- A removable drone module is held on the body by this piece, which a sprung tooth catches.
- Datum: x from the centre line, y toward the body, z = 0 the seat on the module.
- Seat: a plastic block 32 mm wide, from y = -22 to -7.4, with M2 threads at x = ±6.5, y = -17.6.
- Slot in the body: 9 mm wide, 1.4 mm high above z = 0. It ends at y = 7.7 when the module is pushed fully home.
- Tooth: drops in from above, 3 mm wide; its holding face must meet an edge at y = 4.5. Its sloped back reaches to y = 2.2.
- Pull: 46 N always, from rubber buffers, and 39 N more from the module's drive.
- It slides under the tooth at every docking, often wet and dirty.
- Quantity: 80 a year.

The slot leaves room only for a thin flat strip, and the tooth rubs on it at every docking. A 1 mm laser-cut blank of stainless 304 needs no coating that could wear off. Tumbling takes off the burr.

The strip is 8 mm wide, 0.5 mm clear of the slot on each side, and ends at y = 7.5. An eye of 5.6 × 3.5 mm gives the tooth 1.3 mm to spare on each side; its front edge lies at y = 4.5.

The pull is 46 + 39 = 85 N. Beside the eye two strands of 1.2 × 1 mm remain, which see 35 MPa. The bar in front is 3 mm deep and sees at most 80 MPa, even taken as freely supported over the eye's width.

At the rear the strip widens to a 22 × 8.4 mm foot for the two screws. Their holes are 2.2 mm, a close fit on M2, because any shift there moves the catch edge. The outline's corners are rounded to 1 mm.

The part in CadQuery (millimetres):

```python
"""Latch tongue."""

import cadquery as cq

TOOTH_Y = (3.2, 4.1)
DOCK_GAP = 0.4
TONGUE_T, TONGUE_W, TONGUE_TIP, TONGUE_EYE, TONGUE_FOOT, TONGUE_SCREW = 1, 8, 7.5, (5.6, 1, TOOTH_Y[1] + DOCK_GAP), (22, 8.4), (6.5, -17.6)
TONGUE_HOLE = 2.2  # close clearance for M2
SIDES = (1, -1)

(foot, length), start = TONGUE_FOOT, TONGUE_SCREW[1] - TONGUE_FOOT[1] / 2
half = [(foot / 2, start), (foot / 2, start + length), (TONGUE_W / 2, start + length), (TONGUE_W / 2, TONGUE_TIP)]

eye = (
    cq.Workplane("XY")
    .center(0, sum(TONGUE_EYE[1:]) / 2)
    .rect(TONGUE_EYE[0], TONGUE_EYE[2] - TONGUE_EYE[1])
    .extrude(TONGUE_T)
    .edges("|Z")
    .fillet(0.3)
)

result = (
    cq.Workplane("XY")
    .polyline(half + [(-x, y) for x, y in half[::-1]])
    .close()
    .extrude(TONGUE_T)
    .edges("|Z")
    .fillet(1)
    .cut(eye)
    .faces(">Z")
    .workplane(origin=(0, 0, 0))
    .pushPoints([(s * TONGUE_SCREW[0], TONGUE_SCREW[1]) for s in SIDES])
    .hole(TONGUE_HOLE)
)
```
